Driven arm of a delta robot, between shoulder drive and elbow. Datum: shoulder axis and the arm's middle plane. 600 a year.
- Drive flange, 28 from the middle plane: 40 recess, seven M6 and a 6 mm dowel on a 63 circle.
- The hub's other end, 32 from the middle plane: a cap with an O-ring plugs an 80 bore, 8 deep. Behind it a steel ring, 75 across and 4 thick, lies under the screws' heads.
- Elbow, 315 out and parallel: a bonded bar, 15.9 across, whose collar stops 18 from the middle plane. It carries balls at ±45.
- Two forearm rods, joined by springs, hang from the balls and fold to 18° from the arm.
- Folded, the arm's side away from the rods rests on a 30 mm buffer, about 274 out and 44 off the line of axes.
- Turned 158° from there, it must meet another buffer, 72 from the shoulder axis, and take 6 kN from it.
- A 6 mm hose runs from hub to elbow. A 6 mm pin at radius 67.5 locks the arm for zeroing.
- 280 N m; 890 N at the elbow, and 1.2 kN sideways there. Washed daily; low inertia.

Low inertia calls for a hollow arm, and 600 a year suits a sand casting on one core. A356, aged to T6, gives 3.7 mm walls. At 60 mm from the shoulder the section is 66 × 48, and bending is 890 × 255/10,700 = 21 MPa, with 1200 × 255/8800 = 35 MPa more from the side.

The arm bows away from the forearms, which leaves room for rods and springs when it folds. It tapers toward the elbow, where mass costs most.

The hub is a cup with an 8 mm web. The seven screws go in through its 76 pocket, and a 40 spigot centres the arm. A horn cast in one with the hub, propped by a web, meets the second buffer. The 6 kN bend it at the hub with 6000 × 26/2300 = 68 MPa, even without the web. The zeroing hole passes through the same horn.

The hose runs inside and leaves by a side port near the elbow. Flange seat, pin hole and elbow bore are cut in one set-up, which keeps the axes parallel.

The part in CadQuery (millimetres):

```python
"""Upper arm. Z is the shoulder axis, toward the drive, and z = 0 the middle plane; the elbow lies toward +X, the forearm rods toward +Y."""

import math
import cadquery as cq

UPPER_ARM = 315
STRETCH = 110
PILOT_PLAY = 0.1
CLEAR = {3: 3.4, 4: 4.5, 5: 5.5, 6: 6.6}
DRAFT = 1.5
DRIVE_FACE = 45  # from the arm's middle plane to the base's face, where the drive's housing is bolted on
DRIVE_CIRCLE = 135
OUTPUT_FACE = -17
OUTPUT_CIRCLE, OUTPUT_RECESS, OUTPUT_DOWEL = 63, 40, 6  # ISO 9409-1, 63 mm circle, M6
OUTPUT_SCREWS_AT, OUTPUT_DOWEL_AT = [22.5 + 45 * k for k in range(1, 8)], 22.5
ARM_ROWS = [(16, -38, 34, 24, 3), (60, -41, 25, 24, 3), (130, -50, 12, 24, 3), (200, -55, 1, 23, 3), (255, -49, -1, 21, 3), (290, -30, 7, 18, 3), (313, -10, 10, 15, 3)]
ARM_WALL, ARM_HOLLOW = 3.7, (28, 280)
HUB_RADIUS, HUB_FRONT, HUB_FACE, HUB_WEB, HUB_SPIGOT = 46, -32, DRIVE_FACE + OUTPUT_FACE, 20, 4
HUB_POCKET, CAP_BORE, CAP_DEPTH, CAP_LEAD = 76, 80, 8, 1
HORN_TURN, HORN_LEAD, HORN_WIDTH, HORN_REACH, HORN_HALF = 180 - STRETCH, 16, 20, 87, 18  # a horn on the hub ends the stretch, when it points at the base's axis
HORN_EDGE, HORN_BLEND, HORN_WEB, HORN_WEB_FOOT = 3, 8, 8, (90, 10)  # a web props it on the arm
ZERO_PIN, ZERO_TURN = 6, HORN_TURN + 5  # through the horn into the drive's fixed housing it holds the arm level, to zero the encoder
TIP_RADIUS, TIP_HALF_WIDTH = 13, 18
PORT_AT, PORT_DIAMETER, PORT_FACE, PORT_SEAT = (232, -30), 18, 20.5, 24
CROSSBAR_DIAMETER = 16


def turned(points):
    """A piece turned about Z from half its section, given as (radius, z) points."""
    return cq.Workplane("XZ").polyline(points).close().revolve(360, (0, 0, 0), (0, 1, 0))


def between_rows(rows, x):
    """The row whose first size is x, on curves that pass through the rows without overshoot."""
    rates = [[(v - u) / (b[0] - a[0]) for u, v in zip(a, b)] for a, b in zip(rows, rows[1:])]
    slopes = [rates[0], *([2 * p * q / (p + q) if p * q > 0 else 0 for p, q in zip(a, b)] for a, b in zip(rates, rates[1:])), rates[-1]]
    k = min(sum(r[0] <= x for r in rows), len(rows) - 1) - 1
    h = rows[k + 1][0] - rows[k][0]
    t = (x - rows[k][0]) / h
    return [(1 + 2 * t) * (1 - t) ** 2 * a + t * (1 - t) ** 2 * h * p + t * t * (3 - 2 * t) * b + t * t * (t - 1) * h * q for a, b, p, q in zip(rows[k], rows[k + 1], slopes[k], slopes[k + 1])]


def polar(radius, angle):
    return radius * math.cos(math.radians(angle)), radius * math.sin(math.radians(angle))


def circle_of(diameter, angles):
    """Points on a bolt circle."""
    return [polar(diameter / 2, a) for a in angles]


def drilled(points, face, depth, diameter):
    """Holes from the height face, depth deep (negative: downward)."""
    return cq.Workplane("XY", origin=(0, 0, face)).pushPoints(points).circle(diameter / 2).extrude(depth)


OUTPUT_HOLES, OUTPUT_DOWEL_HOLE = circle_of(OUTPUT_CIRCLE, OUTPUT_SCREWS_AT), circle_of(OUTPUT_CIRCLE, [OUTPUT_DOWEL_AT])
ZERO_HOLE = circle_of(DRIVE_CIRCLE, [ZERO_TURN])


def arm_section(x, y0, y1, half, fullness):
    """The arm's outline across X; both halves lean in from the middle plane by 2 degrees of draft."""
    y, deep, edges = (y0 + y1) / 2, (y1 - y0) / 2, []
    lean = math.tan(math.radians(2)) * half
    for high in (half, -half):
        turns = [k * math.pi / 400 for k in range(401)]
        rise = [abs(math.sin(t)) ** (2 / fullness) if 0 < k < 400 else 0 for k, t in enumerate(turns)]
        fine = [cq.Vector(x, y + (deep - lean * r) * math.copysign(abs(math.cos(t)) ** (2 / fullness), math.cos(t)), high * r) for t, r in zip(turns, rise)]
        run = [0]
        for a, b in zip(fine, fine[1:]):
            run.append(run[-1] + (b - a).Length)
        points = [fine[0]]
        for k in range(1, 12):
            s = run[-1] * k / 12
            i = sum(r <= s for r in run) - 1
            points.append(fine[i] + (fine[i + 1] - fine[i]) * ((s - run[i]) / (run[i + 1] - run[i])))
        points.append(fine[-1])
        ways = [cq.Vector(0, -lean, way * high).normalized() * (run[-1] / 12) for way in (1, -1)]
        edges.append(cq.Edge.makeSpline(points, tangents=ways, parameters=list(range(13)), scale=False))
    return cq.Wire.assembleEdges(edges)


def inner_row(x, wall):
    row = between_rows(ARM_ROWS, x)
    inward = [wall * math.hypot(1, b - a) for a, b in zip(row, between_rows(ARM_ROWS, x + 1))]
    return x, row[1] + inward[1], row[2] - inward[2], row[3] - inward[3], row[4]


def arm_body(wall=0.0):
    start, end = ARM_HOLLOW if wall else (ARM_ROWS[0][0], ARM_ROWS[-1][0])
    sections = [arm_section(*inner_row(start + (end - start) * k / 19, wall)) for k in range(20)]
    return cq.Workplane(obj=cq.Solid.makeLoft(sections))


def barrel(radius, low, high):
    """A boss that narrows by the draft to both sides of the parting."""
    lean = math.tan(math.radians(DRAFT))
    return turned([(0, low), (radius + low * lean, low), (radius, 0), (radius - high * lean, high), (0, high)])


def arm_horn():
    middle = HORN_LEAD - HORN_WIDTH / 2
    outline = (
        cq.Sketch()
        .circle(HUB_RADIUS - 1)
        .push([(HORN_REACH / 2, middle)])
        .rect(HORN_REACH, HORN_WIDTH)
        .reset()
        .clean()
        .vertices(cq.selectors.BoxSelector((HUB_RADIUS - 6, middle - HORN_WIDTH / 2 - 1, -1), (HUB_RADIUS, HORN_LEAD + 1, 1)))
        .fillet(HORN_BLEND)
        .reset()
        .vertices(">X")
        .fillet(HORN_EDGE)
        .reset()
    )
    return (
        cq.Workplane("XY")
        .placeSketch(outline)
        .extrude(HORN_HALF, taper=DRAFT)
        .mirror("XY", union=True)
        .rotate((0, 0, 0), (0, 0, 1), HORN_TURN)
    )


def horn_web():
    along = polar(HORN_REACH - 2 * HORN_EDGE, HORN_TURN)
    across = polar(HORN_LEAD - HORN_WIDTH / 2, HORN_TURN + 90)
    return (
        cq.Workplane("XY")
        .polyline([(0, 0), HORN_WEB_FOOT, (along[0] + across[0], along[1] + across[1])])
        .close()
        .extrude(HORN_WEB / 2, taper=2 * DRAFT)
        .mirror("XY", union=True)
    )


def arm_skin():
    """Hub, arm and tip."""
    return (
        barrel(HUB_RADIUS, HUB_FRONT, HUB_FACE)
        .union(barrel(TIP_RADIUS, -TIP_HALF_WIDTH, TIP_HALF_WIDTH).translate((UPPER_ARM, 0, 0)))
        .union(arm_body())
        .union(arm_horn())
        .union(horn_web())
    )


def arm_hollow():
    below_web = cq.Workplane("XY", origin=(0, 0, HUB_WEB - 0.3)).rect(2 * UPPER_ARM, 2 * UPPER_ARM).extrude(-100)
    return arm_body(ARM_WALL).intersect(below_web)


hub_bore = turned([
    (0, HUB_FRONT),
    (CAP_BORE / 2 + CAP_LEAD, HUB_FRONT),
    (CAP_BORE / 2, HUB_FRONT + CAP_LEAD),
    (CAP_BORE / 2, HUB_FRONT + CAP_DEPTH),
    (HUB_POCKET / 2, HUB_FRONT + CAP_DEPTH),
    (HUB_POCKET / 2, HUB_WEB),
    (0, HUB_WEB),
])

arm = (
    arm_skin()
    .cut(arm_hollow())
    .cut(hub_bore)
    .union(drilled([(0, 0)], HUB_FACE, HUB_SPIGOT, OUTPUT_RECESS - PILOT_PLAY))
    .cut(drilled(OUTPUT_HOLES, HUB_WEB, HUB_FACE - HUB_WEB, CLEAR[6]))
    .cut(drilled(OUTPUT_DOWEL_HOLE, HUB_WEB, HUB_FACE - HUB_WEB, OUTPUT_DOWEL))
    .cut(drilled([(UPPER_ARM, 0)], HUB_FRONT, HUB_FACE - HUB_FRONT, CROSSBAR_DIAMETER))
    .cut(drilled(ZERO_HOLE, HUB_FRONT, HUB_FACE - HUB_FRONT, ZERO_PIN))
    .cut(drilled([PORT_AT], HUB_FRONT, HUB_FACE - HUB_FRONT, PORT_DIAMETER))
)
for side in (-1, 1):
    arm = arm.cut(drilled([PORT_AT], side * PORT_FACE, side * 5, PORT_SEAT))

result = arm
```
